Two axes of a router need the same bearing housing, bolted inside a 15 mm wall with the stepper outside it.

Stations along the screw, from the motor's flange on the wall's outer face:
- Jaw coupling, 25 across: 2.5 to 32.5. Its far clamp screw, at 27.5 and 8 off the axis, must be reached by a key from one side.
- Lock nut, 18 across: 33 to 41.
- Bearing pair, 26 outside: 41 to 57. An M30 x 1 ring, 7 long, clamps the outer rings from the motor's side.
- The wall has a 36 mm H7 bore on the axis and can be tapped.
- A plate sweeps past 23 from the axis on one side.
- A carriage comes within 54 of the wall's inner face.
- The 12 mm screw passes through, and the housing must slide back along it during assembly.
- Thrust 1,190 N, both ways. 1,600 a year.

The sweeping plate limits the height, so the block is 42 high and passes it with 2 mm to spare; across, it is 56. It reaches 46 mm from the wall, 8 short of the carriage.

Milled from 6061-T6, it starts with a spigot 3 mm long that centres it in the wall. From that side follow a 31 mm bore for the coupling, the M30 x 1 thread and the 26 mm H7 seat, all on one axis.

The seat ends in a 4 mm floor with a 21 mm hole, which bears on the outer ring only and lets the screw through. At a stall the floor shears at 1,190 / (π x 26 x 4) = 3.6 MPa.

The same push loads four long M4 screws on 44 x 30 with about 300 N each. Push the other way goes through the ring's thread and presses the housing against the wall. A 7 mm window admits the coupling's key.

The model, in CadQuery:

```python
"""Thrust housing. The screw's axis is z, pointing away from the motor; z = 0 is the wall's inner face, 15 from the motor's flange."""

import cadquery as cq

LEAD_IN = 0.5  # chamfer at the mouth of every seat
SLIP = 0.02  # off the diameter of a shaft or spigot that slides into an H7 bore
PITCH = {3: 0.5, 4: 0.7, 5: 0.8, 6: 1.0, 8: 1.25, 30: 1.0}  # M30 is a fine thread
CLEARANCE = {3: 3.4, 4: 4.5, 5: 5.5, 6: 6.6, 8: 9.0}
PLATE_T = 15
THRUST = (10, 26, 8, 15.1)
COUPLING_L = 30
COUPLING_AT = 2.5
HUB_SCREW_AT = (8, 3, 5)
LOCK_THREAD_AT = 33
THRUST_AT = 41
SHOULDER_AT = THRUST_AT + 2 * THRUST[2]
RETAINER_D = 30
RETAINER_TAP = 6.5
THRUST_SEAT_AT = LOCK_THREAD_AT + RETAINER_TAP + 3 * PITCH[RETAINER_D]
HOUSING_W, HOUSING_H, HOUSING_FLOOR, HOUSING_SCREWS, SPIGOT_D, SPIGOT_L = 56, 42, 4, (44, 30), 36, 3
HOUSING_L = SHOULDER_AT + HOUSING_FLOOR - PLATE_T
COUPLING_ROOM, RING_SHOULDER, WINDOW_D = 31, 21, 7
WINDOW_AT = COUPLING_AT + COUPLING_L - HUB_SCREW_AT[2]  # a key reaches the coupling's far clamp screw here
MOUNT_R = 2

# Body and spigot
housing = (
    cq.Workplane("XY")
    .box(HOUSING_W, HOUSING_H, HOUSING_L, centered=(True, True, False))
    .edges("|Z")
    .fillet(MOUNT_R)
    .faces("<Z")
    .workplane(origin=(0, 0, 0))
    .circle((SPIGOT_D - SLIP) / 2)
    .extrude(SPIGOT_L)
    .faces("<Z")
    .edges()
    .chamfer(LEAD_IN)
)

# Stepped bore: coupling room, retainer thread and its tap drill, bearing seat, ring shoulder
thread_z = LOCK_THREAD_AT - PLATE_T
seat_z = THRUST_SEAT_AT - PLATE_T
shoulder_z = SHOULDER_AT - PLATE_T
tap_drill_r = (RETAINER_D - PITCH[RETAINER_D]) / 2
seat_r = THRUST[1] / 2
bore = (
    cq.Workplane("XZ")
    .polyline(
        [
            (0, -SPIGOT_L),
            (COUPLING_ROOM / 2, -SPIGOT_L),
            (COUPLING_ROOM / 2, thread_z),
            (RETAINER_D / 2, thread_z),
            (RETAINER_D / 2, thread_z + RETAINER_TAP),
            (tap_drill_r, thread_z + RETAINER_TAP),
            (tap_drill_r, seat_z),
            (seat_r + LEAD_IN, seat_z),
            (seat_r, seat_z + LEAD_IN),
            (seat_r, shoulder_z),
            (RING_SHOULDER / 2, shoulder_z),
            (RING_SHOULDER / 2, HOUSING_L),
            (0, HOUSING_L),
        ]
    )
    .close()
    .revolve(360, (0, 0), (0, 1))
)
housing = housing.cut(bore)

# Clearance holes for the housing's screws, drilled halfway from each end
for end in (
    cq.Workplane("XY", origin=(0, 0, HOUSING_L)),
    cq.Workplane("XY").workplane(invert=True),
):
    housing = (
        housing.copyWorkplane(end)
        .rarray(*HOUSING_SCREWS, 2, 2)
        .hole(CLEARANCE[4], HOUSING_L / 2)
    )

# Window to the coupling's clamp screw
window = (
    cq.Workplane("XZ", origin=(-HUB_SCREW_AT[0], HOUSING_H / 2, WINDOW_AT - PLATE_T))
    .circle(WINDOW_D / 2)
    .extrude(HOUSING_H / 2 - 8)
)

result = housing.cut(window)
```
